The gear room in one cheek of a robot's forearm needs a grease-tight lid that also carries the outer ends of two gear shafts; distances run along the forearm from the wrist axis towards the elbow, and heights outward from the cheek's face, which has a 0.4 mm gasket. The cheek is a rounded slot shape, 63 mm in radius about points at 0 and 145 mm, with a 10 mm rim. Its fourteen M4 threads lie 58 mm from the line between those points, five round each end at 45° steps and two pairs at 48.3 and 96.7 mm, and 4 mm dowels stand at 70 mm, 58 mm to each side. Bearings of 19 × 6 mm start 12 mm high at 58.5 and 101 mm and carry about 0.5 kN, and a 70 mm wheel at 58.5 mm reaches 11 mm high; 1,500 a year.

The lid must hold two bearings in line with their partners in the forearm, so a sheet cover won't do. It is gravity die cast in A356, and the joint face, dowel holes and bearing seats are cut in one set-up.

The outline follows the cheek. A flange 9 mm thick carries the fourteen screws, at most 48 mm apart, which keeps the thin gasket pressed. Steep sloping walls let the casting leave its mould and rise to a roof 5 mm thick.

One long boss under the roof holds both bearings, and its face clears the 70 mm wheel by 1 mm. The seats are 6.2 mm deep, so a bearing has 0.2 mm of end room and can't be jammed by the screws. One dowel fits a round hole and the other a slot, which takes up their spacing error. Two M6 ports let grease in and out.

CAD program (build123d, mm):

```python
"""J5 gear cover. The wrist axis (J5) lies at x = -615, with the elbow toward +x; the cheek's face lies at y = 74, with outward toward +y."""

import math
from typing import NamedTuple
from build123d import *

FOREARM_L = 615
J5_AT = (-FOREARM_L, 0)
CENTRE = (0, 0)
DRAFT = math.tan(math.radians(1.2))  # taper of a cast face, mm per mm of height
LEAD_IN = 0.5
DRILL_POINT = math.tan(math.radians(20))
END_FLOAT = 0.2
SLIP = 0.04
SLOT_PLAY = 0.5  # of a dowel along its slot, each way
GASKET = 0.4
PITCH = {3: 0.5, 4: 0.7, 5: 0.8, 6: 1, 8: 1.25, 10: 1.5, 12: 1.75, 16: 2, 20: 2.5, 9.73: 0.907, 13.16: 1.337}
CLEAR = {3: 3.4, 4: 4.5, 5: 5.5, 6: 6.6, 8: 9, 10: 11, 12: 13.5, 16: 18, 20: 22}


class Cut(NamedTuple):
    """A machined feature. It runs along an axis from start to end; at holds its centres, or the outline of a face or pocket."""
    what: str
    kind: str  # face, pocket, channel (a ring, d at its middle), slot (d wide, between two centres), bore, seat (cut to a fit), lead-in, spot, drill, ream or tap
    axis: str
    start: float
    end: float
    at: list
    d: float = 0
    through: bool = False

    @property
    def way(self):
        """The side of its axis that the tool comes from."""
        return 1 if self.start > self.end else -1


class Round(float):
    """A corner radius in a turned outline, where a plain number is a chamfer."""


class Gear(NamedTuple):
    """Spur teeth, 20 degrees, between two heights of their piece."""
    module: float
    teeth: int
    low: float
    high: float
    shift: float = 0

    @property
    def r(self):
        return self.module * self.teeth / 2

    @property
    def tip(self):
        return self.r + self.module * (1 + self.shift)


def housing(bearing):
    """The bore that an idler's bearing is pressed into; the g5 journal slides into its inner ring."""
    return round(bearing[1] - 0.01, 2)


def polar(r, angles, centre=CENTRE):
    return [(centre[0] + r * math.cos(math.radians(a)), centre[1] + r * math.sin(math.radians(a))) for a in angles]


def grid(du, dv, centre=CENTRE):
    return [(centre[0] + i * du / 2, centre[1] + j * dv / 2) for i in (-1, 1) for j in (-1, 1)]


def corners(*points):
    """An anticlockwise polygon (u, v, corner radius) as the circles that its outline wraps; hollow corners get a negative radius."""
    circles = []
    for before, here, after in zip(points[-1:] + points[:-1], points, points[1:] + points[:1]):
        p = Vector(here[:2])
        a, b = (p - Vector(before[:2])).normalized(), (Vector(after[:2]) - p).normalized()
        r = math.copysign(here[2] if len(here) > 2 else 0, a.cross(b).Z)
        centre = p + Vector(-a.Y - b.Y, a.X + b.X) * (r / (1 + a.dot(b)))
        circles.append((centre.X, centre.Y, r))
    return circles


def oblong(u0, u1, v0, v1, r=0):
    return corners((u0, v0, r), (u1, v0, r), (u1, v1, r), (u0, v1, r))


RIGHT_Y = 74
RIGHT_R = 63
RIGHT_REAR = -470
GEAR_RIM = 10
GEAR_COVER_Y = 96
J5_WHEEL, J5_THIRD = Gear(1, 100, 57.5, 65.5), Gear(1, 17, 57, 78)
J5_SECOND_WHEEL, J5_SECOND = Gear(1, 68, 78, 85), Gear(1, 17, 76, 85)
J5_THIRD_AT = (J5_AT[0] + J5_WHEEL.r + J5_THIRD.r, 0)
J5_SECOND_AT = (J5_THIRD_AT[0] + J5_SECOND_WHEEL.r + J5_SECOND.r, 0)
J5_IDLER_BEARING = (8, 19, 6)
J5_IDLER_Y = 86
GEAR_COVER_SCREWS = [*polar(RIGHT_R - 5, range(90, 271, 45), J5_AT), *polar(RIGHT_R - 5, range(-90, 91, 45), (RIGHT_REAR, 0)),
                     *grid((RIGHT_REAR - J5_AT[0]) / 3, 2 * (RIGHT_R - 5), ((RIGHT_REAR + J5_AT[0]) / 2, 0))]
GEAR_COVER_DOWELS = [(-545, RIGHT_R - 5), (-545, 5 - RIGHT_R)]
J5_GREASE = [(-640, 26), (-460, -26)]
CHANNEL_W = 16


def across(x):
    return Plane.YZ.offset(x)


def side(y):
    return Plane.XZ.offset(-y)


def level(z):
    return Plane.XY.offset(z)


PLANES = {"X": across, "Y": side, "Z": level}
WAYS = {"X": Vector(1, 0, 0), "Y": Vector(0, 1, 0), "Z": Vector(0, 0, 1)}


def outline(circles, plane=Plane.XY, grow=0):
    """The face inside a band that is wrapped anticlockwise round circles (u, v, r), set out by grow."""
    circles = [(Vector(u, v), r + grow) for u, v, r in circles]
    if len(circles) == 1:
        return plane * Face(Wire.make_circle(circles[0][1], Plane(circles[0][0])))
    normals, edges = [], []
    for (a, ra), (b, rb) in zip(circles, circles[1:] + circles[:1]):
        normals.append(math.atan2((b - a).Y, (b - a).X) - math.acos((ra - rb) / (b - a).length))
    for k, (centre, r) in enumerate(circles):
        (after, r_after), first, last = circles[(k + 1) % len(circles)], normals[k - 1], normals[k]
        turn = (last - first) % math.tau if r > 0 else -((first - last) % math.tau)
        start, middle, end = (Vector(math.cos(a), math.sin(a)) for a in (first, first + turn / 2, last))
        if r:
            edges.append(Edge.make_three_point_arc(centre + start * r, centre + middle * r, centre + end * r))
        edges.append(Edge.make_line(centre + end * r, after + end * r_after))
    return plane * Face(Wire(edges))


def prism(circles, planes, start, end, grow=0):
    return Solid.extrude(outline(circles, planes(start), grow), planes(end).origin - planes(start).origin)


def tiers(planes, *rows, edges=(0, 0)):
    """A ruled body through rows (height, outline, grow), with the edges of its first and last face rounded."""
    body = Solid.make_loft([outline(circles, planes(h), grow).outer_wire() for h, circles, grow in rows], ruled=True)
    for (h, *_), r in zip((rows[0], rows[-1]), edges):
        if r:
            body = body.fillet(r, [e for e in body.edges() if all(abs(planes(h).to_local_coords(e @ t).Z) < 1e-4 for t in (0, 0.5))])
    return body


def drafted(circles, planes, start, end, parting=None, edges=(0, 0), grow=0, draft=DRAFT):
    """A body that has its outline at the parting (or at start) and tapers away from there."""
    parting = start if parting is None else parting
    heights = [start, *[parting] * (min(start, end) < parting < max(start, end)), end]
    return tiers(planes, *[(h, circles, grow - draft * abs(h - parting)) for h in heights], edges=edges)


def half_section(points):
    """A turned outline (r, z, chamfer) as plain corners."""
    plain = []
    for before, here, after in zip(points[-1:] + points[:-1], points, points[1:] + points[:1]):
        p = Vector(here[:2])
        plain += [p + (Vector(q[:2]) - p).normalized() * here[2] for q in (before, after)] if len(here) > 2 else [p]
    return [(p.X, p.Y) for p in plain]


def turned(points):
    rounds = [p for p in points if isinstance(p[-1], Round)]
    face = Face(Wire.make_polygon([(r, 0, z) for r, z in half_section([p[:2] if p in rounds else p for p in points])]))
    for r, z, radius in rounds:
        face = face.fillet_2d(radius, face.vertices().sort_by_distance((r, 0, z))[:1])
    return Solid.revolve(face, 360, Axis.Z)


def places(axis, height, points, way=1):
    """Locations at points of a plane across an axis; their z looks along the axis, or against it."""
    plane = PLANES[axis](height)
    return [Location(Plane(plane.from_local_coords(p), plane.x_dir, WAYS[axis] * way)) for p in points]


def tap_drill(d):
    return round(d - PITCH[d] + 0.001, 1)


def drill_size(cut):
    return {"tap": tap_drill, "ream": lambda d: d - 0.2}.get(cut.kind, float)(cut.d)


def drilled_depth(cut):
    """How deep the drill's full diameter goes under a blind thread or reamed hole."""
    return abs(cut.start - cut.end) + (0 if cut.through or cut.kind == "drill" else 1 if cut.kind == "ream" else 2.5 * PITCH[cut.d])


def cutters(cut):
    """The room that a feature takes."""
    if cut.kind in ("face", "pocket"):
        return [prism(cut.at, PLANES[cut.axis], cut.start, cut.end)]
    depth, r = abs(cut.start - cut.end), cut.d / 2
    if cut.kind == "slot":
        return [prism([(*centre, r) for centre in cut.at], PLANES[cut.axis], cut.start, cut.end)]
    if cut.kind == "channel":
        return [place * turned([(r + s * CHANNEL_W / 2, z) for s, z in ((-1, -depth), (1, -depth), (1, 0), (-1, 0))]) for place in places(cut.axis, cut.start, cut.at, cut.way)]
    mouth = [(r, -LEAD_IN), (r + LEAD_IN, 0)] if cut.kind in ("seat", "lead-in") else [(r, 0)]
    floor = [(0, -depth), (r, -depth)]
    if cut.kind in ("drill", "ream", "tap") and not cut.through:
        pilot, deep = drill_size(cut) / 2, drilled_depth(cut)
        floor = [(0, -deep - pilot * DRILL_POINT), (pilot, -deep)] + [(pilot, -depth), (r, -depth)] * (cut.kind != "drill")
    tool = turned([(0, 0), *floor, *mouth])
    return [place * tool for place in places(cut.axis, cut.start, cut.at, cut.way)]


def machine(cuts):
    """Takes the features off the piece that is being built."""
    for cut in cuts:
        add(cutters(cut), mode=Mode.SUBTRACT)


def moved(points, centre):
    return [(u + centre[0], v + centre[1]) for u, v in points]


def dowel_slot(what, axis, start, end, dowel, toward, d):
    """A dowel's slot. It points toward the pilot or the other dowel, which sets the place, so that this dowel only sets the angle"""
    run = (Vector(toward) - Vector(dowel)).normalized() * SLOT_PLAY
    return Cut(what, "slot", axis, start, end, moved([(-run.X, -run.Y), (run.X, run.Y)], dowel), d + SLIP)


GEAR_CHEEK = [(*J5_AT, RIGHT_R), (RIGHT_REAR, 0, RIGHT_R)]
GEAR_COVER_FACE = RIGHT_Y + GASKET


def j5_gear_cover_body():
    """It closes the right cheek and carries the outer bearings of the two idlers"""
    rim = GEAR_COVER_FACE - 2
    with BuildPart() as body:
        add(drafted(GEAR_CHEEK, side, rim, GEAR_COVER_FACE + 9))
        add(drafted(GEAR_CHEEK, side, rim + 2, GEAR_COVER_Y, edges=(0, 6), grow=-2, draft=0.35))
        fillet(body.edges(Select.NEW), 3)
        add(drafted(GEAR_CHEEK, side, rim - 1, GEAR_COVER_Y - 5, edges=(0, 3), grow=-GEAR_RIM + 1, draft=0.35), mode=Mode.SUBTRACT)
        add(drafted([(*J5_THIRD_AT, 15), (*J5_SECOND_AT, 15)], side, GEAR_COVER_Y - 3, J5_IDLER_Y - 2, draft=3 * DRAFT))
        fillet(body.edges(Select.NEW), 3)
        add([drafted([(*port, 7.5)], side, GEAR_COVER_Y - 3, GEAR_COVER_Y - 10, edges=(0, 1.5), draft=3 * DRAFT) for port in J5_GREASE])
    return body.part


J5_GEAR_COVER_CUTS = [
    Cut("joint face", "face", "Y", GEAR_COVER_FACE - 4, GEAR_COVER_FACE, oblong(-682, -403, -66, 66)),
    Cut("bearing boss", "pocket", "Y", J5_IDLER_Y - 3, J5_IDLER_Y, oblong(J5_THIRD_AT[0] - 18, J5_SECOND_AT[0] + 18, -18, 18, 10.5)),
    Cut("idler bearing seats", "seat", "Y", J5_IDLER_Y, J5_IDLER_Y + J5_IDLER_BEARING[2] + END_FLOAT, [J5_SECOND_AT, J5_THIRD_AT], housing(J5_IDLER_BEARING)),
    Cut("inner ring reliefs", "spot", "Y", J5_IDLER_Y + J5_IDLER_BEARING[2], J5_IDLER_Y + 7, [J5_SECOND_AT, J5_THIRD_AT], 15),
    Cut("screw holes", "drill", "Y", GEAR_COVER_FACE, GEAR_COVER_FACE + 9, GEAR_COVER_SCREWS, CLEAR[4], True),
    Cut("dowel hole", "ream", "Y", GEAR_COVER_FACE, GEAR_COVER_FACE + 4.5, GEAR_COVER_DOWELS[1:], 4),
    dowel_slot("dowel slot", "Y", GEAR_COVER_FACE, GEAR_COVER_FACE + 4.5, *GEAR_COVER_DOWELS, 4),
    Cut("screw seats", "spot", "Y", GEAR_COVER_Y, GEAR_COVER_FACE + 8, GEAR_COVER_SCREWS, 8),
    Cut("grease ports", "tap", "Y", GEAR_COVER_Y, GEAR_COVER_Y - 10, J5_GREASE, 6, True),
]

with BuildPart() as cover:
    add(j5_gear_cover_body())
    machine(J5_GEAR_COVER_CUTS)

result = cover.part
```
